Battery current enters a circuit board through four upright terminals, up to 200 A each. Design the terminal.

The board is 2 mm thick, with a plated 6.4 mm hole and a solder pad round it, and lies 5 mm above a plate. The terminal's top must be 35 mm above the board's upper face, level with the fuse or link that lands on it: a fuse on each of the two plus terminals, a link on each of the two minus terminals. These have eyes for M6 x 10 screws and are 1 and 3 mm thick. On its way up it passes a 13 mm hole in a tray. Tightening the screw must neither squeeze the board nor twist the solder joint. The drone vibrates and works at up to 40 °C. We build 60 drones a year, so 240 terminals.

Solder, not a screw, joins this post to the board, so nothing clamps the laminate. A 6.2 mm spigot fills the plated hole and the shoulder above it sits on the pad. At 3.5 mm long the spigot shows 1.5 mm below the board for a fillet and stays 3.5 mm off the plate.

The body is hexagon bar, 10 mm across flats. A spanner on the flats takes the screw's torque, and the 11.5 mm corners pass the 13 mm hole.

C360 brass turns cleanly, solders well once tinned, and conducts well enough: about 32 µΩ from end to end, so 200 A makes 1.3 W.

The M6 thread is 11 mm deep. A 10 mm screw through a 1 mm fuse eye enters 9 mm and still does not bottom.

CAD program (build123d, mm):

```python
"""Bus post. Its shoulder and spigot are soldered to pad and barrel, so no joint squeezes the board. A spanner holds it while its screw is tightened."""

from build123d import *

PITCH = {2: 0.4, 3: 0.5, 4: 0.7, 5: 0.8, 6: 1}
LEAD_IN = 0.3
BUS_POST_AF, BUS_POST_H, BUS_THREAD, BUS_SPIGOT_D, BUS_SPIGOT_LENGTH = 10, 35, 11, 6.2, 3.5


def tapped(d, depth):
    """A blind thread with its core hole three pitches deeper."""
    Hole(d / 2, depth)
    Hole((d - PITCH[d]) / 2, depth + 3 * PITCH[d])


with BuildPart() as p:
    with BuildSketch():
        RegularPolygon(BUS_POST_AF / 2, 6, major_radius=False)
    extrude(amount=BUS_POST_H)
    Cylinder(BUS_SPIGOT_D / 2, BUS_SPIGOT_LENGTH, align=(Align.CENTER, Align.CENTER, Align.MAX))
    chamfer(p.edges().sort_by(Axis.Z)[0], LEAD_IN)
    with Locations((0, 0, BUS_POST_H)):
        tapped(6, BUS_THREAD)

result = p.part
```
